An assembly machine sets parts of less than 6.2 kg on a station whose support must be designed. Heights are from the base plate, which has a 12 mm hole, 5 mm deep, and four M4 threads on a 30 mm circle. A plastic cap, 33 mm across and 9 mm high with a 20 mm bore, sits at 141 mm; four M2.5 screws on a 26 mm circle enter it from below. Inside the cap, at 148 mm, three pins are pressed in 6 mm deep: one of 4 mm in the middle and two of 3 mm at 7 mm radius. A sensor bracket, 20 mm wide, mounts in line with those pins and with two of the M4 threads. Its back lies 8.5 mm from the axis, with M4 screws at 98 and 111 mm. Indoor use; 50 a year.

A slim column leaves room for an arm and a sensor, so the question is stiffness. At 20 mm diameter, a sideways push of 61 N, more than the part's weight, bends the top by only about 0.04 mm. Stainless 304 needs no coating that handling could wear off. The post is turned, then milled and drilled.

The 40 mm foot, 9 mm thick, gives the M4 washers a full seat beside the column. An 11.95 mm spigot, 4 mm long, centres it. At 134 mm a 32 mm flange carries the cap; the screws reach it from below, beside the column. The top continues at 19.9 mm through the cap's bore and so centres it.

The bracket's flat is 1.5 mm deep and runs from 80 to 131 mm. It stops the bracket from turning and fixes its direction to the pins. The pin holes are drilled 7 mm deep, 1 mm more than the pins need, then reamed to 4 and 3 mm H7: the pins are only 0.02 mm larger, and a hole as drilled would come out too wide to hold them.

The part in CadQuery (millimetres):

```python
"""Station post, the first of the machine's two. The second value in each pair for the stations belongs to the other post, which is not built here."""

from math import radians, tan
import cadquery as cq

STOPS = 4
PITCH = {2: 0.4, 2.5: 0.45, 3: 0.5, 4: 0.7, 5: 0.8, 6: 1, 8: 1.25}
CLEAR = {2: 2.4, 2.5: 2.9, 3: 3.4, 4: 4.5, 5: 5.5, 6: 6.6, 8: 9, 10: 11}
EDGE = 0.3
DRILL_POINT = 140
STATION_ANGLES = [-90 + way * 180 / STOPS for way in (-1, 1)]
BRACKET_ANGLES = (-45, 30)  # the way each sensor bracket points
NEST_TURNS = [a + 90 - way for a, way in zip(STATION_ANGLES, BRACKET_ANGLES)]  # from the bracket to the line of the pins
POST_D, POST_FOOT_D, POST_FOOT_T, POST_PCD = 20, 40, 9, 30
POST_HEAD_D, POST_HEAD, POST_TOP = 32, (134, 141), 148
POST_FLAT, POST_FLAT_Z, BRACKET_SCREWS, BRACKET_THREAD = 8.5, (80, 131), (98, 111), 9
SPIGOT_D, SPIGOT_L = 12, 4  # under each post
STATION_SPIGOTS = (SPIGOT_D, 10)  # unlike, so that the two station posts can't change places
STATION_CAP_PCD = 26
NEST_PIN_SHANK = 4
NEST_PIN_DEPTH = 6
GUIDE_PIN_D, GUIDE_PIN_R = 3, 7


def tap_drill(d):
    return round(d - PITCH[d] + 0.01, 1) if d > 2.5 else d - PITCH[d]


def tap_drill_depth(d, depth):
    return depth + 3 * PITCH[d]


def drilled(places, d, depth):
    """A blind hole that ends in the drill's point."""
    point = d / 2 / tan(radians(DRILL_POINT / 2))
    drill = (
        cq.Workplane("XZ")
        .polyline([(0, 0), (d / 2, 0), (d / 2, -depth), (0, -depth - point)])
        .close()
        .revolve(360, (0, 0), (0, 1))
        .val()
    )
    return places.eachpoint(lambda loc: drill.moved(loc), True)


def post_of(station):
    """The bracket's flat looks along +x; the holes for the cap's screws and the pins are turned from there."""
    turn = NEST_TURNS[station]
    spigot_r = (STATION_SPIGOTS[station] - 0.05) / 2
    foot_r, post_r, head_r = POST_FOOT_D / 2, POST_D / 2, POST_HEAD_D / 2
    top_r = (POST_D - 0.1) / 2

    post = (
        cq.Workplane("XZ")
        .polyline([
            (0, -SPIGOT_L),
            (spigot_r - 0.5, -SPIGOT_L),
            (spigot_r, -SPIGOT_L + 0.5),
            (spigot_r, 0),
            (foot_r - EDGE, 0),
            (foot_r, EDGE),
            (foot_r, POST_FOOT_T - EDGE),
            (foot_r - EDGE, POST_FOOT_T),
            (post_r, POST_FOOT_T),
            (post_r, POST_HEAD[0]),
            (head_r - EDGE, POST_HEAD[0]),
            (head_r, POST_HEAD[0] + EDGE),
            (head_r, POST_HEAD[1] - EDGE),
            (head_r - EDGE, POST_HEAD[1]),
            (top_r, POST_HEAD[1]),
            (top_r, POST_TOP - 0.5),
            (top_r - 0.5, POST_TOP),
            (0, POST_TOP),
        ])
        .close()
        .revolve(360, (0, 0), (0, 1))
    )

    flat = (
        cq.Workplane("XY", origin=(POST_FLAT, 0, POST_FLAT_Z[0]))
        .box(POST_D, POST_D, POST_FLAT_Z[1] - POST_FLAT_Z[0], centered=(False, True, False))
    )
    post = post.cut(flat)

    bracket_screws = (
        cq.Workplane("YZ", origin=(POST_FLAT, 0, 0))
        .pushPoints([(0, z) for z in BRACKET_SCREWS])
    )
    post = post.cut(drilled(bracket_screws, tap_drill(4), tap_drill_depth(4, BRACKET_THREAD)))
    post = post.cut(bracket_screws.circle(4 / 2).extrude(-BRACKET_THREAD))

    foot_screws = (
        cq.Workplane("XY")
        .polarArray(POST_PCD / 2, 0, 360, 4)
        .circle(CLEAR[4] / 2)
        .extrude(POST_FOOT_T)
    )
    cap_screws = (
        cq.Workplane("XY", origin=(0, 0, POST_HEAD[0]))
        .polarArray(STATION_CAP_PCD / 2, 45 + turn, 360, 4)
        .circle(CLEAR[2.5] / 2)
        .extrude(POST_HEAD[1] - POST_HEAD[0])
    )
    post = post.cut(foot_screws).cut(cap_screws)

    top = cq.Workplane("XY", origin=(0, 0, POST_TOP))
    nest_pin = top.pushPoints([(0, 0)])
    guide_pins = top.polarArray(GUIDE_PIN_R, turn, 360, 2)
    return (
        post
        .cut(drilled(nest_pin, NEST_PIN_SHANK, NEST_PIN_DEPTH + 1))
        .cut(drilled(guide_pins, GUIDE_PIN_D, NEST_PIN_DEPTH + 1))
    )


result = post_of(0)
```
